- Stiffens the corner where a cross beam meets the side frame of a drive unit, one at each side.
- Datum: the beam's underside, on its centre line.
- Beam: hollow, 60 wide and 80 high, lying across the top of a side tube and running on past its inner face.
- Side tube: 40 mm high, below the datum. Its inner face is upright.
- Under it stands an 80 mm wide block of tube, flush with that face, down to 98 mm below the datum. The axle hangs from it.
- Load: at full thrust the wheel twists each beam end with 1.7 kN m.
- Room: a cable holder on the beam begins 7 mm inboard of the side tube's face, and 24 mm above the datum.
- Dirt and spray from the wheels.
- Quantity: 100 a year.

The wheel's twist enters the beam only through its underside, which would push the hollow section out of square. A collar welded right round the beam holds all four walls in shape, and ties them to the side tube and the block below.

With 7 mm of room it is a flat 6 mm plate of S355, laser-cut, welded and powder coated. The bead along the beam's sides and top goes on the outboard side, because the cable holder leaves no space inboard. Under the beam the side tube is in the way, so there the bead goes inboard, below the cable holder.

The window is 61 x 81 mm, so the collar slides over the beam's end before the side tube goes on, and the beam rests on its lower edge. About 13 mm of rim surrounds the beam above.

At the side tube the plate widens to 124 mm for more weld. It narrows to 88 mm at its foot, which leaves a ledge of 4 mm past each edge of the block, and it ends 10 mm above the block's lower end. Its outer corners have a 10 mm radius.

The model, in build123d:

```python
"""Beam gusset. A collar on the inner face of sill and packer: it keeps the main beam square where the wheels' torque enters it. Its bead along the beam's sides and top lies on the sill's side, clear of the cable comb; under the beam, where the sill is in the way, it lies inboard."""

from build123d import *

LUG = 6
TUBE_R = 6
HEAVY_TUBE = (60, 80, 5)
SILL_TUBE = (80, 40, 4)
BEAM_LOW = 530
GUSSET_HALF, GUSSET_RIM, GUSSET_LOW, GUSSET_PLAY = 62, 14, 442, 1  # half width on the sill, rim round the main beam, lower end on the packer, and play over the beam

wide, deep, _ = HEAVY_TUBE
narrow = wide / 2 + GUSSET_RIM
half = [(narrow, GUSSET_LOW - BEAM_LOW), (GUSSET_HALF, -SILL_TUBE[1]), (GUSSET_HALF, GUSSET_RIM), (narrow, deep + GUSSET_RIM)]
with BuildPart() as gusset:
    with BuildSketch() as outline:
        Polygon(*half, *[(-x, z) for x, z in half[::-1]], align=None)
        fillet(outline.vertices(), 10)
        RectangleRounded(wide + GUSSET_PLAY, deep + GUSSET_PLAY, TUBE_R, align=(Align.CENTER, Align.MIN), mode=Mode.SUBTRACT)  # the beam rests on the window's lower edge
    extrude(amount=LUG)

result = gusset.part
```
